Customers bolt grippers to this end piece of a robot arm. Heights are from the last joint's mounting rim.

- Tool face at z 61, to ISO 9409-1-50-4-M6: Ø31.5 recess at least 6 deep, four M6 at radius 25 from 45°, a 6 mm dowel hole at 90°.
- It sits on a Ø69.98 hub with its top at z 40.5. The hub's eight M3 threads at radius 32, from 22.5°, are 6 deep and need 5 mm of screw. A 3 mm dowel at radius 32, 90°, stands 4 up.
- Outside flush with a Ø75 band that ends at z 34.3.
- A Ø46 contact board faces the tool at z 47, under a 1 mm gasket. Its pins rise 7.5 through the centre. Four M2 screws at radius 20, from 22.5°, enter 5.4.
- Screwing in a tool must not open a path to the board's back.
- Torque 36 Nm, payload 5 kg; 1,000 yearly.

A round face with a bored recess and a pilot is lathe work, so the flange is turned from 6061-T6, drilled, and anodised against wear from tool changes.

The plate is 13 thick. The M6 threads run 10 deep in holes of 12, so 1 mm of metal closes them at the back. That needs flat bottoms: the point of a 5 mm drill would reach 1.5 further and break through to the board's pocket. So the drill stops with its point at 12, a 5 mm end mill squares the hole to that depth, and a bottoming tap cuts the thread. The Ø31.5 bore goes right through for the contacts. With the board at z 47 the pin tips stop 6.5 behind the face, clear of a tool's 6 mm spigot.

Behind the plate a Ø58 pocket holds the board. The Ø70 bore fits over the hub for 5.5 mm of height, and the flange starts at z 35, leaving a seam of 0.7 to the band. Counterbores 3.5 deep sink the M3 heads and leave 5 mm of each M3 × 22 screw in the hub.

The hub's dowel runs in a radial slot, because the bore already centres the flange. One groove, 5 wide and 3 deep, crosses the face, and the rim has four M3 holes.

The model, in FreeCAD:

```python
"""Tool flange."""

import math
import FreeCAD as App
import Part
from FreeCAD import Vector

J2_Z = 267
J3_Z = J2_Z + 284.5
J5_Z = J3_Z - 342.5
TOOL_Z = J5_Z - 97
J6_Z = 173
EDGE = 0.3
LEAD_IN = 0.5
PITCH = {2: 0.4, 2.5: 0.45, 3: 0.5, 4: 0.7, 6: 1}
CLEAR = {2: 2.4, 2.5: 2.9, 3: 3.4, 4: 4.5, 5: 5.5}
COUNTERBORE = {2: 4.3, 2.5: 5, 3: 6, 4: 8, 5: 9.5}


def spaced(count, first=0):
    return tuple(first + 360 * k / count for k in range(count))


DOWEL_HOLE = 3.02
DOWEL_L = 8
DOWEL_SLOT = 3.6  # the length of a radial slot as wide as that hole: the pilot beside it centres, and the dowel only clocks
HEAD_ROOM = 3.5  # counterbores for M3

SKIN = 75
BAND = 34.5  # from the rim to the next link
SEAM = 0.5
TOOL_FACE, TOOL_PLATE_T, TOOL_POCKET = J6_Z - TOOL_Z, 13, 58
TOOL_HUB_D, TOOL_HUB_TOP, HUB_DOWEL_ANGLE = 70, BAND + 6, 90
TOOL_BORE, TOOL_R, TOOL_HOLES, TOOL_DOWEL = 31.5, 25, spaced(4, 45), (90, 6, 6)  # dowel: angle, diameter, depth
TOOL_THREAD, TOOL_DRILL = 10, 12  # the M6 holes are blind and flat-bottomed, so nothing gets in by them
TOOL_SCREW_R = 32
TOOL_SCREWS = spaced(8, 22.5)
TOOL_GROOVE_W, TOOL_GROOVE_H = 5, 3
SIDE_HOLE_Z, SIDE_THREAD = TOOL_FACE - 5, 4  # M3 in the flange's rim, one outside each M6 hole
CONTACT_R = 20
CONTACT_SCREWS = spaced(4, 22.5)

UP, DOWN = Vector(0, 0, 1), Vector(0, 0, -1)
OVERRUN = 1  # cutting tools start this far outside the surface


def polar(r, angle, z=0):
    return Vector(r * math.cos(math.radians(angle)), r * math.sin(math.radians(angle)), z)


def circle_of(r, angles, z=0, out=UP):
    """Places, each a point and the direction out of the part."""
    return [(polar(r, a, z), out) for a in angles]


def radial(r, angles, z):
    """Places on a cylinder, with their direction pointing out of it."""
    return [(polar(r, a, z), polar(1, a)) for a in angles]


def chamfered(corners):
    """An outline of (diameter, z) or (diameter, z, chamfer) as points (radius, z)."""
    points, out = [(c[0] / 2, c[1]) for c in corners], []
    for k, c in enumerate(corners):
        p = points[k]
        if len(c) == 2:
            out.append(p)
        else:
            out += [tuple(a + (b - a) * c[2] / math.dist(p, q) for a, b in zip(p, q)) for q in (points[k - 1], points[(k + 1) % len(points)])]
    return out


def half_section(corners):
    points = [Vector(r, 0, z) for r, z in chamfered(corners)]
    return Part.Face(Part.makePolygon(points + points[:1]))


def drill(part, places, d, depth):
    """Holes into the part, each going in against the direction of its place."""
    return part.cut([Part.makeCylinder(d / 2, depth + OVERRUN, point + out * OVERRUN, out * -1) for point, out in places])


def groove():
    """Runs across the tool face along x, with a round bottom."""
    x, r = -SKIN / 2 - OVERRUN, TOOL_GROOVE_W / 2
    bottom, top = TOOL_FACE - TOOL_GROOVE_H, TOOL_FACE + OVERRUN
    arc = Part.Arc(Vector(x, -r, bottom + r), Vector(x, 0, bottom), Vector(x, r, bottom + r)).toShape()
    sides = Part.makePolygon([Vector(x, r, bottom + r), Vector(x, r, top), Vector(x, -r, top), Vector(x, -r, bottom + r)])
    return Part.Face(Part.Wire([arc] + sides.Edges)).extrude(Vector(SKIN + 2 * OVERRUN, 0, 0))


def dowel_slot(r, angle, z, height):
    """Lies along the radius, and rises from z."""
    a, b = (DOWEL_SLOT - DOWEL_HOLE) / 2, DOWEL_HOLE / 2
    p1, p2 = Vector(r - a, -b, z), Vector(r + a, -b, z)
    p3, p4 = Vector(r + a, b, z), Vector(r - a, b, z)
    outline = Part.Wire([
        Part.LineSegment(p1, p2).toShape(),
        Part.Arc(p2, Vector(r + a + b, 0, z), p3).toShape(),
        Part.LineSegment(p3, p4).toShape(),
        Part.Arc(p4, Vector(r - a - b, 0, z), p1).toShape(),
    ])
    slot = Part.Face(outline).extrude(Vector(0, 0, height))
    return slot.rotated(Vector(0, 0, 0), UP, angle)


def tap_drill_depth(thread, depth):
    return depth + 3 * PITCH[thread]


def tap(part, places, thread, depth):
    """Blind threads, with the tap drill's hole under them."""
    part = drill(part, places, thread, depth)
    return drill(part, places, thread - PITCH[thread], tap_drill_depth(thread, depth))


def counterbore(part, places, thread, seat, depth):
    part = drill(part, places, CLEAR[thread], depth)
    return drill(part, places, COUNTERBORE[thread], seat)


TOOL_FLANGE_OUTLINE = [(TOOL_HUB_D, BAND + SEAM, LEAD_IN), (SKIN, BAND + SEAM, LEAD_IN), (SKIN, TOOL_FACE, 1), (TOOL_BORE, TOOL_FACE, 1),
                       (TOOL_BORE, TOOL_FACE - TOOL_PLATE_T, EDGE), (TOOL_POCKET, TOOL_FACE - TOOL_PLATE_T), (TOOL_POCKET, TOOL_HUB_TOP, EDGE), (TOOL_HUB_D, TOOL_HUB_TOP)]
HUB_DOWEL_DEPTH, CONTACT_THREAD = DOWEL_L / 2 + 1, 7

flange = half_section(TOOL_FLANGE_OUTLINE).revolve(Vector(0, 0, 0), UP, 360)
flange = flange.cut(groove())
flange = drill(flange, circle_of(TOOL_R, TOOL_HOLES, TOOL_FACE), 6, TOOL_THREAD)
flange = drill(flange, circle_of(TOOL_R, TOOL_HOLES, TOOL_FACE), 6 - PITCH[6], TOOL_DRILL)
flange = drill(flange, circle_of(TOOL_R, TOOL_DOWEL[:1], TOOL_FACE), *TOOL_DOWEL[1:])
flange = drill(flange, circle_of(CONTACT_R, CONTACT_SCREWS, TOOL_FACE), 2 - PITCH[2], TOOL_PLATE_T)
flange = drill(flange, circle_of(CONTACT_R, CONTACT_SCREWS, TOOL_FACE - TOOL_PLATE_T, DOWN), 2, CONTACT_THREAD)
flange = flange.cut(dowel_slot(TOOL_SCREW_R, HUB_DOWEL_ANGLE, TOOL_HUB_TOP, HUB_DOWEL_DEPTH))
flange = tap(flange, radial(SKIN / 2, TOOL_HOLES, SIDE_HOLE_Z), 3, SIDE_THREAD)
flange = counterbore(flange, circle_of(TOOL_SCREW_R, TOOL_SCREWS, TOOL_FACE), 3, HEAD_ROOM, TOOL_FACE - TOOL_HUB_TOP)

result = flange
Part.show(result)
```
